Three points in a helmet's foam, two in the rim and one in the back wall 52 mm higher, hold the pegs on which its head band hangs; each needs a socket, 180,000 a year in all. From the socket's lower face, flush with the foam, a split peg enters upward: its shank is 4.0 mm in diameter, a 5 mm shoulder stops on the face, and its two barbs, 5.0 mm across, must spring open with their catching faces 8.25 mm up and their tips at 10.45 mm. The band pulls sideways with 15 N, and the wearer may tug downward. Foam beads are steamed round the socket at about 110 °C and must be kept from the peg's path from above. From below, the foam mould's core holds the socket and keeps them off two opposite sides of the bush, up to 10.8 mm: it is 6.6 mm wide there and reaches 7 mm from the bore's axis each way along the wall. The foam gives room for 16 mm of height, 32 mm along the wall and 14 mm across it, and crushes at 0.8 MPa.

A bush of 9 mm diameter, in nylon 6 for the steam, has a bore of 4.2 mm, which gives the shank 0.1 mm all round. The bore's land is 8 mm long, so the barbs open 0.25 mm above it; damp air swells nylon by about 1%, which takes only 0.08 mm of that.

Above the land, a chamber 5.6 mm wide and 2.8 mm high runs right through the bush. It clears the barbs by 0.3 mm a side whichever way the peg is turned, and the tips by 0.35 mm. Because it is open at both ends, one slide of the injection mould can form it. Its mouths face along the wall, where the foam mould's core covers them against the beads with 0.5 mm to spare a side.

The top is closed by a flange of 28 × 10 mm and 1.5 mm thick. It keeps beads out from above, and its ends reach some 9 mm past the bush, the last 7 mm over solid foam, which resists a downward tug and keeps the socket from turning.

The part in OpenSCAD (millimetres):

```openscad
// Band socket.

$fn = 96;

SEAT_WALL = 1.5;
BUSH_D = 9;
BUSH_BORE = 4.2;
BUSH_H = 8;
BUSH_FLANGE = 28;
CHAMBER_W = 5.6;
CHAMBER_H = 2.8;
DRAFT = 1;

eps = 0.01;

// A closed bush under a flange that the foam grows round.
module socket_body() {
    bush_top = BUSH_H + CHAMBER_H;
    flange_w = BUSH_D + 1;

    difference() {
        cylinder(h = bush_top, r1 = BUSH_D / 2, r2 = BUSH_D / 2 + bush_top * tan(DRAFT));
        translate([0, 0, -eps])
            cylinder(h = bush_top + 2 * eps, d = BUSH_BORE);
        barb_chamber();
    }

    translate([0, 0, bush_top])
        linear_extrude(SEAT_WALL)
            hull()
                for (side = [-1, 1])
                    translate([0, side * (BUSH_FLANGE - flange_w) / 2])
                        circle(d = flange_w);
}

module barb_chamber() {
    translate([-CHAMBER_W / 2, -(BUSH_D / 2 + 1), BUSH_H])
        cube([CHAMBER_W, 3 * BUSH_D, CHAMBER_H + eps]);
}

socket_body();
```
